The dome closes the two pumps on top of a pool-floor robot and aims their jets, one forward and one back. Datum: the robot's axis and the lid's seat plane.

- Lid: locating ring of 72.3 mm radius, 2.5 mm high; four towers, 11.4 mm across at the top, stand under the pump floor and take the screws.
- Pump floor: a 2.5 mm plate, underside 16.7 mm up, glued inside the dome. Its volute walls rise to the dome's roof, and four upright vanes in each outlet, with gaps under 5 mm, keep a child's finger off the impeller.
- Screws: four 2.9 mm tapping screws from below at (±50, ±30), standing 8 mm above the plate.
- Impellers: 36 mm across, 28 mm fore and aft, tops 32 mm up.
- Jets: about 70 L/min through 28 × 16 mm, aimed 21° above level.
- Flaps: one per outlet, 30.6 mm wide, hung at the top on a 2 mm pin and opening 60°.
- Handle: its bow swings 35° each way about an axis 29.3 mm below the seat; its inside passes 101 mm from that axis.
- Sun and chlorinated water; a visible, glossy surface.
- 30,000 a year.

A glossy shell with two hooded outlets is a moulding job, and ABS gives the surface and takes the plate's glue. Plain ABS chalks and turns brittle in the sun, so it must be a black, UV-stabilised grade.

The wall is 2.5 mm; the hoods' sides and floors are thicker, 3.2 to 4.1 mm, and the first mouldings must be looked over there for sink marks. The sides lean 6°, which frees the shell from the mould, and the crown ends 48.7 mm above the seat, about 23 mm under the upright bow.

Each hood carries its jet outward; the two lips are 180 mm apart. The mouth leans back by the jet's 21°, so the flap's own weight tends to shut it. The flap lies in a recess inside the mouth's rim. Two ears, 31.3 mm apart, hold the pin in 2.3 mm holes, so it turns freely. On each side one slide, drawn outward and up at 21°, forms the window and its passage, another the hood's underside, and two pins the hinge's holes.

The passage from window to mouth turns the jet up: its floor and roof rise at 21°, and the floor starts level with the pump floor. A level window over a hood floor 14 mm below its sill would let the jet out about level, 21° short of the brief. The jet fills the lowest 20 mm of the mouth, and the flap's edge, opened 60° and hanging 9° below level, stands 20.4 mm up it, just clear; that puts the hinge 55.5 mm above the seat. Opening a lower flap further is no cure: above level, the oncoming water would hold it open.

Only a brow over the mouth, hollow in front, rises to the hinge; its ears end 58 mm above the seat. Carried back at the brow's height, the hood's top would pass only about 1 mm from the bow laid over 35°. Behind the brow it drops to 2.6 mm over the passage, so the bow clears the hood by 6 mm and the opened flap by almost 5 mm. The passage is hardly longer than it is high, so the jet may leave a little flatter than 21°. The jet's angle, and whether the flap still shuts by itself, are to be tried in water.

Four bosses run from the crown down to the pump plate, so the screws clamp dome and plate to the lid's towers and no head shows. A small lip at the foot, 76.3 mm in radius, covers the joint with the lid.

The part in CadQuery (millimetres):

```python
"""Dome. Z is measured from the pool's floor; the lid's seat plane is at CROWN_Z, 121.3 mm up."""

from math import acos, asin, cos, degrees, radians, sin, tan
import cadquery as cq

PILOT_D = 2.3
BOSS_D = 6.4
PIN_RUN_D = 2.3
BODY_R = 165
CROWN_Z = 121.3
TOWERS = [(x, y) for x in (-50, 50) for y in (-30, 30)]  # screws of the dome
DOME_WALL, DOME_R, DOME_LIP_R, DOME_LIP_H, DOME_LEAN = 2.5, 75.2, 76.3, 1.7, 6
DOME_TOP_Z, DOME_CROWN_R, DOME_CORNER_R = 170, 230, 23
LIP_Y, LIP_Z, JET_ANGLE = 89.8, 143.8, 21  # so high that the jet's rising floor starts level with the pump floor
HOOD_W, HOOD_TOP_W, HOOD_H, HOOD_DEPTH, HOOD_BLEND = 36.6, 35.4, 36.5, 34, 2.5
HINGE_BACK, FLAP_W, FLAP_T = 2.9, 30.6, 2
WINDOW_W, WINDOW_H, WINDOW_DEPTH, HOOD_BACK_Y = 28, 16, 26, 71.7
JET_FLOOR, HOOD_ROOF = 3.8, 22.6  # measured up the mouth's face
BROW_BACK_Y, BROW_CLEAR_Z = 69, 182  # the brow over each mouth carries its flap, and ends below BROW_CLEAR_Z
PLATE_Z = 138
PLATE_T = 2.5


def polar(r, angle, center=(0, 0)):
    return center[0] + r * cos(radians(angle)), center[1] + r * sin(radians(angle))


def lean(height, draft):
    """How far a drafted wall leans over its height."""
    return height * tan(radians(draft))


def both_halves(body):
    """The body and its copy half a turn about Z."""
    return body.union(body.rotate((0, 0, 0), (0, 0, 1), 180))


MOUTH = cq.Plane((0, -LIP_Y, LIP_Z), (1, 0, 0), (0, -cos(radians(JET_ANGLE)), sin(radians(JET_ANGLE))))
FLAP_HINGE = MOUTH.toWorldCoords((0, HOOD_H, -HINGE_BACK))


def rounds(places, z0, z1, d0, d1):
    """Bosses or holes along Z, d0 across at z0 and d1 at z1."""
    cones = [cq.Solid.makeCone(d0 / 2, d1 / 2, z1 - z0, cq.Vector(x, y, z0)) for x, y in places]
    return cq.Workplane(obj=cq.Compound.makeCompound(cones))


def frustum(low, high):
    """A drafted block between two rectangles (x0, x1, y0, y1, z)."""
    (x0, x1, y0, y1, z0), (u0, u1, v0, v1, z1) = low, high
    return cq.Workplane("XZ", origin=(x0, y1, z0)).wedge(
        x1 - x0, z1 - z0, y1 - y0, u0 - x0, y1 - v1, u1 - x0, y1 - v0, centered=False
    )


def rounded_rect(width, height, low, radius):
    """A rounded rectangle that stands on y = low."""
    sketch = cq.Sketch().rect(width, height).vertices().fillet(radius)
    return sketch.moved(cq.Location(cq.Vector(0, low + height / 2, 0)))


def dome_body(inset):
    """The dome without its outlets, run on below its rim; with an inset, the room inside it."""
    low, top = CROWN_Z - 10, DOME_TOP_Z - inset
    crown_r, corner_r = DOME_CROWN_R - inset, DOME_CORNER_R - inset
    crown = (0, DOME_TOP_Z + 0.02 - DOME_CROWN_R)
    # The corner's arc is tangent to the leaning wall and to the crown
    wall = (DOME_R - inset) * cos(radians(DOME_LEAN)) + (CROWN_Z - crown[1]) * sin(radians(DOME_LEAN))
    corner_angle = DOME_LEAN + degrees(acos((wall - corner_r) / (crown_r - corner_r)))
    corner = polar(crown_r - corner_r, corner_angle, crown)
    top_angle = degrees(asin((top - crown[1]) / crown_r))
    return (
        cq.Workplane("XZ")
        .moveTo(0, low)
        .lineTo(DOME_R - inset + lean(CROWN_Z - low, DOME_LEAN), low)
        .lineTo(*polar(corner_r, DOME_LEAN, corner))
        .threePointArc(
            polar(corner_r, (DOME_LEAN + corner_angle) / 2, corner),
            polar(crown_r, corner_angle, crown),
        )
        .threePointArc(
            polar(crown_r, (corner_angle + top_angle) / 2, crown),
            polar(crown_r, top_angle, crown),
        )
        .lineTo(0, top)
        .close()
        .revolve(360, (0, 0, 0), (0, 1, 0))
    )


def hood():
    faces = []
    for back in (0, HOOD_DEPTH):
        low = -lean(back, 0.7)
        side = HOOD_W / 2 - low * (HOOD_W - HOOD_TOP_W) / 2 / HOOD_H
        points = [
            (HOOD_TOP_W / 2, HOOD_H),
            (-HOOD_TOP_W / 2, HOOD_H),
            (-side, low),
            (side, low),
            (HOOD_TOP_W / 2, HOOD_H),
        ]
        face = cq.Sketch().polygon(points).vertices("<Y").fillet(3)
        faces.append(face.moved(cq.Location(cq.Vector(0, 0, -back))))
    # Behind the brow the top drops to the passage's roof, clear of the handle's bow
    behind = frustum(
        (-HOOD_W, HOOD_W, 1 - BROW_BACK_Y, 0, CROWN_Z), (-HOOD_W, HOOD_W, -BROW_BACK_Y, 0, BROW_CLEAR_Z)
    ).intersect(
        cq.Workplane(MOUTH).moveTo(0, HOOD_ROOF).box(3 * HOOD_W, HOOD_H, 3 * HOOD_DEPTH, centered=(True, False, True))
    )
    return cq.Workplane(MOUTH).placeSketch(*faces).loft(ruled=True).cut(behind)


def hood_ears():
    return (
        cq.Workplane(cq.Plane(FLAP_HINGE, MOUTH.zDir, (-1, 0, 0)))
        .moveTo(HINGE_BACK, 0)
        .threePointArc((0, HINGE_BACK), polar(HINGE_BACK, 126))
        .lineTo(-5.2, 0)
        .close()
        .extrude(HOOD_TOP_W / 2, both=True)
        .cut(cq.Workplane().box(FLAP_W + 0.7, 2 * BODY_R, 4 * BODY_R))
    )


def hood_room():
    """Open from above through the sloping mouth: the flap's recess, the room of its knuckle and the hollow of the brow."""
    half = WINDOW_W / 2 + 0.2
    brow = frustum(
        (-half, half, -LIP_Y, -HOOD_BACK_Y - 0.7, CROWN_Z),
        (-half - 0.45, half + 0.45, -LIP_Y, -HOOD_BACK_Y, BROW_CLEAR_Z),
    ).intersect(
        cq.Workplane(MOUTH).moveTo(0, HOOD_ROOF).box(HOOD_W, HOOD_H, 2 * HOOD_DEPTH, centered=(True, False, True))
    )
    recess = (
        cq.Workplane(MOUTH)
        .workplane(offset=-FLAP_T)
        .placeSketch(rounded_rect(FLAP_W + 0.7, HOOD_H + 4, 2.3, 1.5))
        .extrude(FLAP_T + 1)
    )
    knuckle = (
        cq.Workplane(MOUTH)
        .workplane(offset=-HINGE_BACK - 3)
        .moveTo(0, HOOD_H - 3.2)
        .box(FLAP_W + 0.7, 9.5, 4, centered=(True, False, False))
    )
    return brow.union(recess).union(knuckle)


def outlet_window():
    # From a pump's volute through the dome's wall and up at the jet's angle to the mouth
    inner = rounded_rect(WINDOW_W, WINDOW_H, JET_FLOOR, 1.5).moved(cq.Location(cq.Vector(0, 0, -WINDOW_DEPTH)))
    outer = rounded_rect(WINDOW_W + 0.6, WINDOW_H + 0.4, JET_FLOOR - 0.2, 1.8)
    return cq.Workplane(MOUTH).placeSketch(inner, outer).loft(ruled=True)


dome = dome_body(0)
hoods = both_halves(hood())


def is_joint(edge):
    """Whether an edge runs where a hood meets the dome."""
    middle = cq.Vertex.makeVertex(*edge.positionAt(0.5).toTuple())
    return all(middle.distance(body.val()) < 0.01 for body in (dome, hoods))


part = dome.union(hoods).edges().filter(is_joint).fillet(HOOD_BLEND)
part = part.cut(
    cq.Workplane(origin=(0, 0, CROWN_Z - 20)).box(2 * BODY_R, 2 * BODY_R, 20, centered=(True, True, False))
)
lip = (
    cq.Workplane("XZ")
    .polyline([
        (0, CROWN_Z),
        (DOME_LIP_R, CROWN_Z),
        (DOME_LIP_R - 0.2, CROWN_Z + DOME_LIP_H - 0.6),
        (DOME_R - 1, CROWN_Z + DOME_LIP_H + 1.4),
        (0, CROWN_Z + DOME_LIP_H + 1.4),
    ])
    .close()
    .revolve(360, (0, 0, 0), (0, 1, 0))
)
pin_run = cq.Workplane("YZ", origin=FLAP_HINGE.toTuple()).circle(PIN_RUN_D / 2).extrude(HOOD_W / 2, both=True)
part = (
    part.union(lip)
    .union(both_halves(hood_ears()))
    .cut(dome_body(DOME_WALL))
    .cut(both_halves(hood_room()))
    .cut(both_halves(outlet_window()))
    .cut(both_halves(pin_run))
)

# Screw bosses
bosses = (
    rounds(TOWERS, PLATE_Z + PLATE_T, DOME_TOP_Z, BOSS_D - 0.3, BOSS_D + 0.3)
    .intersect(dome_body(DOME_WALL / 2))
    .cut(rounds(TOWERS, PLATE_Z + PLATE_T, PLATE_Z + 21, PILOT_D + 0.02, PILOT_D - 0.3))
)

result = part.union(bosses)
```
